- One of two holders that keep an 11 kg battery down in a mobile robot.
- Datum: the deck's top, on the battery's centre line. The battery is 245 mm wide and its top is at 40 mm.
- It stands in a deck opening 249 mm wide. M6 threads wait under the deck at x ±147 mm.
- A rubber pad, 4 mm thick and 220 mm long, lies on the battery. The fit over both should be 0.8 mm tight.
- A tower post begins 25 mm to one side of the holder's centre, along the battery.
- A jolt may throw the battery up with its own weight, 108 N, shared by both holders.
- The battery has to come out with hand tools.
- Damp air with ammonia. 120 a year.

A bridge that unscrews from above does the job with one piece of sheet. It is laser-cut from 2 mm stainless 304 and bent four times into a hat, then passivated, so there is no paint to chip when the battery is changed.

The underside of its top is at 43.2 mm, which is 0.8 mm tight over battery and pad at 44 mm. The rubber is stiffer than the thin top, so it is mostly the top that gives, as a light spring. The legs stand 2 mm off the battery's sides, in line with the edges of the opening. The feet carry 6.6 mm holes at ±147 mm.

The width of 30 mm leaves 10 mm to the posts. Each strap takes 54 N. As a simply supported beam of 250 mm, the top bends with 54 × 250 / 8 = 1,690 N mm. Its section modulus is 20 mm³, so the stress is 84 MPa. It would give by about 3 mm, less in fact because the bent corners stiffen it. The battery stays captive.

The model, in FreeCAD:

```python
"""Battery strap."""

import FreeCAD as App
import Part
from FreeCAD import Vector
import math

TUB_TOP = 265
DECK_T = 5
DECK_TOP = TUB_TOP + DECK_T
BATTERY_W = 245
BATTERY_H = 135
BATTERY_Z = 175
STRAP_X, STRAP_W, STRAP_T, PAD_T, PAD_SQUEEZE = 147, 30, 2, 4, 0.8
CLEARANCE = {3: 3.4, 4: 4.5, 5: 5.5, 6: 6.6, 8: 9}


def pair(x, y=0):
    return [(-x, y), (x, y)]


def bores(shape, spots, d, z0, z1):
    return shape.cut([Part.makeCylinder(d / 2, z1 - z0, Vector(x, y, z0)) for x, y in spots])


def folded(middle, t, r, y):
    """Section of sheet of thickness t, bent square along a middle line with inside radius r."""
    points = [Vector(px, y, pz) for px, pz in middle]
    ways = [(b - a).normalize() for a, b in zip(points, points[1:])]
    normals = [Vector(-w.z, 0, w.x) for w in ways]
    mitres = [normals[0], *(a + b for a, b in zip(normals, normals[1:])), normals[-1]]
    left, right = ([p + m * (side * t / 2) for p, m in zip(points, mitres)] for side in (1, -1))

    # Corner radii on each side, with square corners at the two ends
    left_r, right_r = [0], [0]
    for a, b in zip(ways, ways[1:]):
        turns_left = a.x * b.z - a.z * b.x > 0
        left_r.append(r if turns_left else r + t)
        right_r.append(r + t if turns_left else r)
    left_r.append(0)
    right_r.append(0)

    corners = right + left[::-1]
    radii = right_r + left_r[::-1]
    edges = []
    last = corners[-1]
    for k, (p, radius) in enumerate(zip(corners, radii)):
        back = (corners[k - 1] - p).normalize()
        ahead = (corners[(k + 1) % len(corners)] - p).normalize()
        start, end = p + back * radius, p + ahead * radius
        edges.append(Part.LineSegment(last, start).toShape())
        if radius:
            mid = p + (back + ahead) * (radius * (1 - math.sqrt(0.5)))
            edges.append(Part.Arc(start, mid, end).toShape())
        last = end
    return Part.Face(Part.Wire(edges))


STRAP_RISE = BATTERY_Z + BATTERY_H + PAD_T - PAD_SQUEEZE - DECK_TOP

x, z0, z1, tip = BATTERY_W / 2 + 2 + STRAP_T / 2, STRAP_T / 2, STRAP_RISE + STRAP_T / 2, STRAP_X + 11
section = folded([(-tip, z0), (-x, z0), (-x, z1), (x, z1), (x, z0), (tip, z0)], STRAP_T, STRAP_T, -STRAP_W / 2)
strap = section.extrude(Vector(0, STRAP_W, 0))
strap = bores(strap, pair(STRAP_X), CLEARANCE[6], 0, STRAP_T)

result = strap
Part.show(result)
```
